Guide for the sprung pin that locks a glass lifter's rotation. Distances run from the guide's mouth.

- Pin: 15.92 mm across for its first 45 mm, of which 11 mm stand out of the mouth when locked. Behind that is an 11.5 mm stem whose end lies at 60 mm, then a 10 mm tail that leaves the guide at the far end.
- The pin draws back 10 mm and must stop there.
- A 6 mm cross dowel in the tail, its axis at 87 mm, must come to rest on the guide when the pin is locked.
- Coil spring round the stem: 14.6 mm outside, 36 mm long when locked.
- Two parallel steel plates of the head hold the guide, one from 1 mm outside the mouth to 9 mm inside, the other at 28 to 36 mm.
- Side load on the pin: 1.43 kN, 7 mm outside the mouth.
- 150 a year.

One turned piece can guide the pin, seat the spring and make both stops. I use S355 bar, because the guide is welded into both plates. It is 32 mm across, which leaves 8 mm of wall round the 16 mm bore.

The bore ends in a shoulder at 70 mm. The spring pushes against it, and the pin's stem meets it after exactly 10 mm of travel. Beyond it a 10.2 mm hole lets the tail through. The far end is at 84 mm, where the 6 mm dowel comes to rest.

When locked, 34 mm of the pin's body lie in the bore, about twice its diameter, against a load only 7 mm outside. So the pin won't cock and jam.

Welding pulls the bore out of true, so it is reamed afterwards. The reamed size stops at 68 mm; the last 2 mm stay at the drilled 15.7 mm, so that the reamer needn't touch the bottom.

The part in build123d (millimetres):

```python
"""Latch guide."""

from build123d import *

GUIDE_D, GUIDE_LENGTH, GUIDE_BORE, GUIDE_REAMED, GUIDE_DEPTH, GUIDE_TAIL = 32, 84, 16, 68, 70, 10.2


def turned(outside, inside=None):
    inside = inside or [(0, outside[0][1]), (0, outside[-1][1])]
    with BuildSketch(Plane.XZ) as section:
        Polygon(*[(d / 2, z) for d, z in outside + inside[::-1]], align=None)
    revolve(section.sketch, Axis.Z)


def chamfered(d, length, edge=0.5):
    """A plain diameter with both ends broken; a negative edge for a bore."""
    return [(d - 2 * edge, 0), (d, abs(edge)), (d, length - abs(edge)), (d - 2 * edge, length)]


with BuildPart() as guide:
    turned(chamfered(GUIDE_D, GUIDE_LENGTH), [(GUIDE_BORE + 1, 0), (GUIDE_BORE, 0.5), (GUIDE_BORE, GUIDE_REAMED), (GUIDE_BORE - 0.3, GUIDE_REAMED),
                                             (GUIDE_BORE - 0.3, GUIDE_DEPTH), (GUIDE_TAIL, GUIDE_DEPTH), (GUIDE_TAIL, GUIDE_LENGTH)])

result = guide.part
```
